Each driven wheel of a 37 kg classroom robot turns on its own short axle, overhung from a bearing block. Distances run outward from the block's inboard face.

1. Two 6002 bearings (15 × 32 × 9 mm) share one bore. The outer one sits from 32 to 41 mm against a shoulder; the inner one ends near 9 mm. The inner rings measure 20.4 mm outside.
2. Then come a loose 6 mm spacer, a 12 mm wide gear and a wheel hub that ends at 96 mm. The spacer's bore is 15.2 mm; gear and hub have 15 mm bores and 5 mm keyways.
3. The tyre's middle lies at 80 mm. Worst load there: the robot's whole 360 N.
4. Torque from gear to hub: 8 N m at peak, reversing.
5. The wheel must come off from outside.
6. 100 a year, for indoor use.

The worst section lies at the outer bearing: 360 N × 43.5 mm = 15.7 N m, or 47 MPa in a 15 mm shaft. C45 as supplied has ample reserve, so the bearing bore can set the diameter throughout.

A 19 mm collar between the bearings keeps them apart and stays below the 20.4 mm rings. Both seats are turned in one chucking so that they run true, 0.01 mm over size for a light press. Beyond them the shaft drops to 14.96 mm, so spacer, gear and hub slide on.

One keyway, 40 mm long and 3 mm deep, serves gear and hub with a single key. The shaft stops 0.8 mm short of the hub's end. An M6 screw in its end can therefore clamp hub, gear, spacer and bearing ring against the collar.

CAD program (FreeCAD, mm):

```python
"""Axle. Z runs outward from its inboard end, which lies 0.2 mm outward of the block's inboard face."""

import FreeCAD as App
import Part
from FreeCAD import Vector

BLOCK_SEAT = 41
AXLE_D = 15
AXLE_COLLAR = 19
AXLE_L = 95
END_PLAY = 0.2
SEAT_GRIP = 0.01  # k5 bearing seats
KEY_W, KEY_L, KEY_AT = 5, 40, 68
PITCH = {3: 0.5, 4: 0.7, 5: 0.8, 6: 1, 8: 1}


def holes(part, places, diameter, depth=None):
    """Holes in the part being built: through, or blind from each place along its -Z."""
    for x, y, z in places:
        part = part.cut(Part.makeCylinder(diameter / 2, depth or 60, Vector(x, y, z - (depth or 30))))
    return part


def tapped(part, places, size, depth):
    """Blind threads, drilled three pitches deeper."""
    part = holes(part, places, size, depth)
    return holes(part, places, size - PITCH[size], depth + 3 * PITCH[size])


def turned(points):
    """The half section of a round piece, from (diameter, z) points."""
    corners = [Vector(d / 2, 0, z) for d, z in points]
    return Part.Face(Part.makePolygon(corners + corners[:1]))


AXLE_SEAT, AXLE_FIT = BLOCK_SEAT - END_PLAY, AXLE_D + SEAT_GRIP
AXLE = [(AXLE_FIT - 1, 0), (AXLE_FIT, 0.5), (AXLE_FIT, 9), (AXLE_COLLAR, 9), (AXLE_COLLAR, AXLE_SEAT - 9), (AXLE_FIT, AXLE_SEAT - 9), (AXLE_FIT, AXLE_SEAT + 1),
        (AXLE_D - 0.04, AXLE_SEAT + 2), (AXLE_D - 0.04, AXLE_L - 0.5), (AXLE_D - 1.04, AXLE_L)]

axle = turned([(0, 0), *AXLE, (0, AXLE_L)]).revolve(Vector(0, 0, 0), Vector(0, 0, 1), 360)
axle = tapped(axle, [(0, 0, AXLE_L)], 6, 16)

# DIN 6885 A
x, r = AXLE_D / 2 - 3, KEY_W / 2
low, high = KEY_AT - KEY_L / 2, KEY_AT + KEY_L / 2
keyway = Part.Wire([
    Part.LineSegment(Vector(x, r, low + r), Vector(x, r, high - r)).toShape(),
    Part.Arc(Vector(x, r, high - r), Vector(x, 0, high), Vector(x, -r, high - r)).toShape(),
    Part.LineSegment(Vector(x, -r, high - r), Vector(x, -r, low + r)).toShape(),
    Part.Arc(Vector(x, -r, low + r), Vector(x, 0, low), Vector(x, r, low + r)).toShape(),
])
axle = axle.cut(Part.Face(keyway).extrude(Vector(5, 0, 0)))

result = axle
Part.show(result)
```
